- Passes a thermostat's push to a piston, through a spring that gives when the piston has landed.
- Datum: underside of the piston's bridge, which is 4 thick with a 12 mm hole.
- Thermostat: pushes on the rod's top, 150 above the datum, inside an 11.3 mm tube. The tube's lower end can come down to 67.6 above the datum.
- Spring: on top of the bridge, 21 inside and 28 outside, fitted length 60. 167 N at rest, 368 N at most.
- Overtravel: 18, then a solid stop.
- An M8 nut below the bridge, 17 across flats and 11 high, holds the set together; 12 mm of room for it at the end of the stroke. The nut is tightened hard, and the rod must be held meanwhile.
- Water at up to 82 °C flows past, inside a 42 mm bore.

The rod is stainless 316, turned from 27 mm hexagon bar. What remains of the hexagon is a collar 3 mm thick, which seats the spring at 64 above the datum and takes a spanner while the nut is tightened. Its top is at 67, just under the lowest place of the thermostat's tube, and water still passes round it in the 42 mm bore.

Above the collar the rod is 11.1, a free fit in the tube. Below it a 20 mm section guides the spring from inside. This section ends 22 above the datum, so it meets the 4 mm bridge after exactly 18 mm and becomes the solid stop.

An 11.8 mm section slides in the bridge's hole. It ends level with the bridge's underside in a shoulder, so the nut tightens against the rod and leaves the bridge free to move. The M8 end is 11 long. At 368 N the 11.1 mm section carries under 4 MPa.

CAD program (OpenSCAD, mm):

```openscad
// Pushrod. The datum, the underside of the piston's bridge, is at z = -79; the thermostat's end is up.

$fn = 96;

NUT_M = [8, 1.25];
EDGE = 0.4;  // broken edge
LEAD = 1;  // thread chamfer
DOME_TOP = 128;
LIMIT_TOP = 28.5;
LIMIT_LENGTH = 18.5;
HOTTER = 1.1;
STAT_TOP = DOME_TOP + LIMIT_TOP - LIMIT_LENGTH - HOTTER;
STAT_LENGTH = 133;
BELLOWS = 67;
OVERTRAVEL = 18;
BRIDGE_Z = -79;
BRIDGE_T = 4;
BRIDGE_HOLE = 12;
ROD_D = 11.1;
ROD_AF = 27;
ROD_COLLAR = 3;
ROD_GUIDE_D = 20;
ROD_THREAD = 11;
OVERTRAVEL_SPRING = [3.5, 28, 7.5, 74, 60];  // 167 N before it gives
COLLAR_UNDER = BRIDGE_Z + BRIDGE_T + OVERTRAVEL_SPRING[4];
ROD_TOP = STAT_TOP - STAT_LENGTH + BELLOWS;

function corners(af) = af / cos(30);

// The solid between a profile of [diameter, z] points and the z axis.
module revolved(profile) {
    rotate_extrude()
        polygon([
            [0, profile[0][1]],
            for (p = profile) [p[0] / 2, p[1]],
            [0, profile[len(profile) - 1][1]]
        ]);
}

ROD_STOP = BRIDGE_Z + BRIDGE_T + OVERTRAVEL;
ROD_END = BRIDGE_Z - ROD_THREAD;
ROD_SLIDE_D = BRIDGE_HOLE - 0.2;
ROD_OUT = [
    [ROD_D - 2 * LEAD, ROD_TOP],
    [ROD_D, ROD_TOP - LEAD],
    [ROD_D, COLLAR_UNDER],
    [ROD_GUIDE_D, COLLAR_UNDER],
    [ROD_GUIDE_D, ROD_STOP + EDGE],
    [ROD_GUIDE_D - 2 * EDGE, ROD_STOP],
    [ROD_SLIDE_D, ROD_STOP],
    [ROD_SLIDE_D, BRIDGE_Z + LEAD],
    [ROD_SLIDE_D - LEAD, BRIDGE_Z],
    [NUT_M[0] - 1.8, BRIDGE_Z],
    [NUT_M[0] - 1.8, BRIDGE_Z - 2.5],
    [NUT_M[0], BRIDGE_Z - 2.5],
    [NUT_M[0], ROD_END + LEAD],
    [NUT_M[0] - 2 * LEAD, ROD_END]
];

module collar() {
    translate([0, 0, COLLAR_UNDER])
        cylinder(d = corners(ROD_AF), h = ROD_COLLAR, $fn = 6);
}

union() {
    revolved(ROD_OUT);
    collar();
}
```
